The centre wing of a 30 kg survey drone needs a rib 335 mm out from the middle on each side, 100 a year, to hold the skins to shape between neighbouring ribs about 83 mm away; its share of the lift at 3.8 g is about 32 N. With y forward from the wing's trailing-edge datum and z up from the chord plane, the outside section there is 13% thick with 2% camber, from y = -10 to 427, under skins 1.3 mm thick, and a 6 mm tube lies inside the nose. A 28 mm spar tube passes at y = 230, z = 8, two full-depth spars 4 mm thick, which may be slotted, cross at y = 135 and 330, and three leads up to 6.5 mm thick pass at y = 160, 170 and 180, z = 10.

With only 32 N to carry, this rib is there for shape, so weight and fit decide it. I cut it from 4 mm birch plywood by laser: the outline follows the wing section directly, and the edge is wide enough to glue a skin to.

The outline sits 1.4 mm inside the section, for the skin and a 0.1 mm glue line. It stops at y = 418, behind the nose tube. The spar tube gets a 28.2 mm hole. At both spars a 4.3 mm slot opens downward to mid-depth, so the rib drops over spars slotted the other way and both keep half their depth.

Four long windows take out most of the web and leave at least about 6.6 mm of wood under each skin. The one from y = 148 to 205 also lets the three leads through. The wood around tube and spars stays whole, because the load passes there.

The part in build123d (millimetres):

```python
"""Centre outer rib."""

from bisect import bisect
from functools import cache
from math import sqrt
from build123d import *

BOOM_X = 500
SKIN = 1
CENTRE_SKIN = 1.3
PLY = 4
BOND = 0.1
TE_R = 1.5  # trailing edges are rounded
TRIM_R = 3.5  # corners of routed openings
SADDLE_HALF = 25
CENTRE_END = BOOM_X - SADDLE_HALF
WING_FOIL = (0.13, 0.02)
BOOM_CHORD = 372
CENTRE = (WING_FOIL, ((-CENTRE_END, BOOM_CHORD, 0), (-76, 530, -30), (76, 530, -30), (CENTRE_END, BOOM_CHORD, 0)))
CENTRE_RIBS = (80, 165, 250, 335, CENTRE_END - 58, CENTRE_END - 2)
CENTRE_SPARS = (330, 135)
NOSE_TUBE = (6, 4)
RIB_CHORD = 8
JOINER_AT = (230, 8)
SOCKET_TUBE = (28, 25.2)


def between(rows, x):
    """The row at x, on straight lines through the rows."""
    k = min(max(bisect([r[0] for r in rows], x) - 1, 0), len(rows) - 2)
    t = (x - rows[k][0]) / (rows[k + 1][0] - rows[k][0])
    return [a + (b - a) * t for a, b in zip(rows[k][1:], rows[k + 1][1:])]


def steps(a, b, n):
    return [a + (b - a) * k / n for k in range(n + 1)]


def spline(points):
    return Edge.make_spline(points, parameters=steps(0, 1, len(points) - 1))


def closed(*runs):
    """One wire through runs of edges, with a straight line from each run's end to the next one's start."""
    edges = []
    for run, following in zip(runs, runs[1:] + runs[:1]):
        edges += run
        if (run[-1] @ 1 - following[0] @ 0).length > 1e-5:
            edges.append(Edge.make_line(run[-1] @ 1, following[0] @ 0))
    return Wire(edges)


def back(run):
    return [e.reversed(reconstruct=True) for e in run[::-1]]


def foil_point(foil, le, te, s, side, inset=0):
    """(y, height) on a NACA four-digit section, s from 0 at the nose to 1 at the tail, moved inward by inset."""
    def plain(s):
        u = s * s
        thick = 5 * foil[0] * (0.2969 * s - 0.126 * u - 0.3516 * u ** 2 + 0.2843 * u ** 3 - 0.1036 * u ** 4)
        camber = foil[1] * ((0.8 * u - u * u) / 0.16 if u < 0.4 else (0.2 + 0.8 * u - u * u) / 0.36)
        return Vector(le - u * (le - te - TE_R), (le - te) * (thick + side * camber) + TE_R * u)
    way = (plain(s + 1e-4) - plain(s - 1e-4)).normalized()
    return plain(s).X - inset * way.Y, plain(s).Y + inset * way.X


@cache
def foil_rows(panel, x, side, inset):
    return [foil_point(panel[0], *between(panel[1], x), s, side, inset) for s in steps(1, 0, 150)]


def skin_of(panel):
    return CENTRE_SKIN if panel is CENTRE else SKIN


def surface(panel, x, y, side, inset=0):
    """z of a panel's upper (1) or lower (-1) surface."""
    return side * between(foil_rows(panel, x, side, inset), y)[0]


def opening(w, h, at, r=TRIM_R, turn=0):
    """A rounded rectangle in plan; a circle if it is no larger than its corners."""
    with BuildSketch() as s:
        with Locations(Location(at, turn)):
            Circle(r) if w == h == 2 * r else RectangleRounded(w, h, r)
    return s.face()


def hole(d, at):
    return opening(d, d, at, d / 2)


def plate(sketch, thickness=PLY):
    """A flat piece, half of its thickness on each side of z = 0."""
    with BuildPart() as p:
        extrude(sketch, amount=thickness / 2, both=True)
    return p.part


def rib_outline(panel, x, y0, y1, reach=PLY / 2, inset=None):
    """The room inside a panel's skins from y0 to y1, as a face in (y, z)."""
    le, inset = between(panel[1], x)[0], inset or skin_of(panel) + BOND
    ys = [le - s * s for s in steps(sqrt(le - y0), sqrt(le - y1), 12)]
    runs = [[spline([(y, side * min(side * surface(panel, x + dx, y, side, inset) for dx in (-reach, reach))) for y in ys])] for side in (1, -1)]
    return Face(closed(runs[1], back(runs[0])))


def middle(panel, x, y):
    return (surface(panel, x, y, 1) + surface(panel, x, y, -1)) / 2


def rib(panel, x, span, windows, laps=(), holes=(), thickness=PLY):
    """span and windows: (y from, y to); laps: y of the spars that cross it from below; holes: further faces."""
    with BuildSketch() as s:
        add(rib_outline(panel, x, *span))
        for y0, y1 in windows:
            top = min(surface(panel, x, y, 1) for y in (y0, y1)) - RIB_CHORD
            bottom = max(surface(panel, x, y, -1) for y in (y0, y1)) + RIB_CHORD
            with Locations(((y0 + y1) / 2, (top + bottom) / 2)):
                RectangleRounded(y1 - y0, top - bottom, min(6, 0.45 * (top - bottom)), mode=Mode.SUBTRACT)
        for y in laps:
            with Locations((y, middle(panel, x, y) + BOND)):
                Rectangle(PLY + 0.3, 60, align=(Align.CENTER, Align.MAX), mode=Mode.SUBTRACT)
        for face in holes:
            add(face, mode=Mode.SUBTRACT)
    return plate(s.sketch, thickness)


def tube_hole():
    return hole(SOCKET_TUBE[0] + 2 * BOND, JOINER_AT)


def round_holes(panel, x, ys):
    """A rib that carries shear between tube and spars has no long windows, only holes of 0.4 of its depth."""
    return [hole(round(0.4 * (surface(panel, x, y, 1) - surface(panel, x, y, -1))), (y, middle(panel, x, y))) for y in ys]


k = 3
lightened = ()
holes = ()
windows = ((75, 122), (148, 205), (255, 317), (343, 390))
thickness = PLY

le, te = between(CENTRE[1], CENTRE_RIBS[k] + PLY / 2)

result = rib(CENTRE, CENTRE_RIBS[k], (te + 14, le - NOSE_TUBE[0] - 2.5), windows, CENTRE_SPARS, [tube_hole(), *round_holes(CENTRE, CENTRE_RIBS[k], lightened), *holes], thickness)
```
